The crew must reach the power plug and the vacuum valve without taking off the glider's tail fairing. Design the cover for that opening, on the port side.

Datum: hull axis and the fairing's front edge. The opening is centred 90 mm aft and measures 116.8 mm in height by 70.8 mm along the hull, with 10.4 mm corners. The fairing's outside is half an ellipsoid, 120 mm in radius at the front edge and 500 mm long, and the cover must continue it smoothly.

Inside the opening, at top and bottom, lugs give a seat at 112 mm radius. Each has an M3 insert, 90 mm aft and 26° above or below the horizontal.

Water stands on both sides, so there is no pressure to hold. It is opened on deck before every launch. Twenty a year.

The cover is doubly curved and carries almost no load, so I print it in PA12 powder, then fill and paint it. A mould for 20 a year would have little to share its cost.

- Its outline is 116 × 70 mm with 10 mm corners, which leaves a 0.4 mm gap all round for paint and quick removal.
- The outside follows the fairing's ellipsoid. The inside is a plain cylinder of 112 mm radius, so it lies flat on both lugs. The thickness follows from the two: about 7 mm at the front edge and 4 mm at the rear.
- Two M3 screws hold it, one at each lug. The cover is 6 mm thick there, so a countersunk head sits flush and still has over 4 mm of material below it.

With water on both sides it needs no seal, and one hex key opens it.

CAD program (CadQuery, mm):

```python
"""Hatch."""

import math
import cadquery as cq

CLEAR = {2: 2.2, 2.5: 2.9, 3: 3.4, 4: 4.5, 5: 5.5, 6: 6.6}
HULL_R = 120
TAIL_AT = 1630
SKIN = 4
TAIL_AXIS = 500
HATCH_AT = 1720
HATCH = (116, 70)
HATCH_SEAT_R = 112
HATCH_SCREW_ANGLES = (-64, -116)


def ogive(length):
    """The half of the ellipsoid that leaves the hull at z = 0."""
    return (
        cq.Workplane("XZ")
        .ellipseArc(HULL_R, length, 0, 90, startAtCurrent=False)
        .lineTo(0, 0)
        .close()
        .revolve(360, (0, 0, 0), (0, 1, 0))
    )


def ogive_radius(length, z):
    return HULL_R * math.sqrt(1 - (z / length) ** 2)


def countersunk(d, depth):
    """For an ISO 10642 head."""
    hole_r, head_r = CLEAR[d] / 2, 1.12 * d
    return (
        cq.Workplane("XY")
        .polyline([
            (0, -depth),
            (hole_r, -depth),
            (hole_r, hole_r - head_r),
            (head_r, 0),
            (head_r, depth),
            (0, depth),
        ])
        .close()
        .revolve(360, (0, 0, 0), (0, 1, 0))
    )


def hatch_room(play):
    """What lies outside the hatch's seat, within its outline."""
    seat = cq.Workplane("XY").circle(HATCH_SEAT_R).extrude(TAIL_AXIS)
    return (
        cq.Workplane("YZ", origin=(0, 0, HATCH_AT - TAIL_AT))
        .rect(HATCH[0] + 2 * play, HATCH[1] + 2 * play)
        .extrude(-(HULL_R + 1))
        .edges("|X")
        .fillet(10 + play)
        .cut(seat)
    )


part = ogive(TAIL_AXIS).intersect(hatch_room(0))

screw_z = HATCH_AT - TAIL_AT
screw = countersunk(3, 2 * SKIN).translate((0, ogive_radius(TAIL_AXIS, screw_z), screw_z))
for a in HATCH_SCREW_ANGLES:
    part = part.cut(screw.rotate((0, 0, 0), (0, 0, 1), -a))

result = part
```
